- Purpose: keep neighbouring lenses of an eyepiece the right distance apart while they are clamped together.
- One design should serve two places in the same 25.99 mm bore.
- Place A: a flat glass face below, a convex face of radius 21 mm above. Gap between the faces on the axis: 0.55 mm.
- Place B: a convex face of radius 26.5 mm below, a convex face of radius 68 mm above. Gap on the axis: 0.35 mm.
- Both gaps within 0.05 mm.
- The lenses are 25.95 mm across, and their middle 24 mm must stay clear.
- Clamp load: 18 N at room temperature, roughly 220 N at 5 °C. The glass must not chip.
- No bright surfaces near the light path.
- Two per eyepiece, 20,000 a year.

The ring touches each convex face on a 24 mm circle, the edge of the clear diameter, so its height follows from the lens curves there. The radius 21 face rises 3.77 mm at that circle, and 3.77 + 0.53 = 4.30. The other pair gives 2.87 + 1.07 + 0.36 = 4.30. One height of 4.3 mm therefore meets both gaps, and the assembler can't mix up two similar rings.

The outside is 25.92 mm, which slides in the bore with about 0.06 mm of play once anodised. With the 24 mm hole this leaves a wall of just under 1 mm. The outer edges have 0.3 mm chamfers.

It is turned from aluminium 6061-T6 tube, parted and faced, which gives the parallel ends and true height that the gaps need. Tumbling then rounds the inner edges that bear on the glass, by 0.05 mm at most: the radius 21 face sinks by about half the rounding, so 0.05 mm leaves a gap of 0.51 mm, but 0.1 mm would leave 0.49 mm, which is too little. Even 220 N spread round the circle is only 2.9 N per mm. Black anodising kills reflections.

CAD program (build123d, mm):

```python
"""Spacer."""

from build123d import *

EDGE = 0.3  # chamfer of the outer edges
METAL_FIT = 0.08
LENS_BORE = 26
CLEAR_D = 24
SPACER_D, SPACER_H = LENS_BORE - METAL_FIT, 4.3  # one ring for both air gaps, 0.35 and 0.55
UP = (Align.CENTER, Align.CENTER, Align.MIN)

with BuildPart() as ring:
    Cylinder(SPACER_D / 2, SPACER_H, align=UP)
    chamfer(ring.edges().filter_by(GeomType.CIRCLE), EDGE)
    Hole(CLEAR_D / 2)

result = ring.part
```
